A plate ties together the two blocks of a scanner's vertical slide and carries the sensing head below them, 40 a year. From the head's top face, on the plate's centreline, the blocks' M5 threads are 15 mm to either side at 109 and 187 mm height, with the lower block starting at 91.5 mm and the upper one ending at 204.5 mm; the head has a pocket 22 mm deep and 50.6 mm wide for the plate and is held by three M4 screws from behind, 18 mm apart and 11 mm down. A sheet cover lies flat on the front, with M5 screws at 30 and 160 mm, a grease gun must reach the lift nut 16.5 mm left at 164.5 mm, and someone may bump the head from the front with 150 N, 66.5 mm below its top and 117.5 mm left of the plate's centreline; the plate itself must not be magnetic, this near the sensors.

Aluminium keeps the sensors undisturbed, and a plain flat bar does the job: 6063-T6, 50 × 10 mm, milled to 226.5 mm so that it fills the pocket and ends level with the upper block.

The bump bends it most at the lower block's screws, 175.5 mm above the push, where the counterbores leave a section modulus of about 530 mm³: 150 × 175.5 / 530 = 50 MPa. The push is off to the side, so it also twists the plate with 150 × 117.5 = 17 600 N mm. Even if only the 20 mm of full thickness between the counterbores took this, the shear would be 17 600 / (0.246 × 20 × 10²) = 36 MPa. Together that makes √(50² + 3 × 36²) = 80 MPa, far below the 170 MPa that the alloy bears before it yields.

The cover must lie flat, so the four block screws are sunk in 10 mm counterbores 6 mm deep, which hide a 5 mm head and leave 4 mm under it. The cover's two M5 threads and the head's three M4 threads go right through, so they are easy to tap. A 10 mm hole lets the grease gun through once the cover is off.

CAD program (FreeCAD, mm):

```python
"""Head plate."""

import FreeCAD as App
import Part
from FreeCAD import Vector

Z_SINK = 6
BEAM = 60
FOOT = 25
DECK = FOOT + BEAM
BED = 15
NUT_FLANGE = 10
COLUMN, COLUMN_Z = (60, 40, 248), 77
Z_BLOCK = 35
Z_STROKE = 90
BOTTOM_PLATE = 45
FILM = 0.5
HEAD_HEIGHT = 75 - FILM
MORTISE = 22
STOP_GAP = 0.5
Z_DROP = DECK + COLUMN_Z - HEAD_HEIGHT - FILM - FOOT - BED - STOP_GAP
Z_BLOCK_Z = (BOTTOM_PLATE + Z_DROP, COLUMN[2] - Z_BLOCK - Z_STROKE + Z_DROP)
HEAD_PLATE = (50, 10, MORTISE + Z_BLOCK_Z[1] + Z_BLOCK)
COVER_BOLTS = [(0, 30), (0, 160)]
HEAD_BOLTS = [(x, -MORTISE / 2) for x in (-18, 0, 18)]
PLATE_BOLTS = [(x, z + Z_BLOCK / 2) for z in Z_BLOCK_Z for x in (-15, 15)]


def holes(points, diameter, depth=HEAD_PLATE[1]):
    return [
        Part.makeCylinder(diameter / 2, depth, Vector(x, 0, z), Vector(0, 1, 0))
        for x, z in points
    ]


piece = Part.makeBox(*HEAD_PLATE, Vector(-HEAD_PLATE[0] / 2, 0, -MORTISE))
piece = piece.cut(
    holes(PLATE_BOLTS, 5.5)
    + holes(PLATE_BOLTS, 10, Z_SINK)
    + holes([(-16.5, Z_BLOCK_Z[1] - NUT_FLANGE / 2)], 10)  # for the grease gun
    + holes(COVER_BOLTS, 5)
    + holes(HEAD_BOLTS, 4)
)

result = piece
Part.show(result)
```
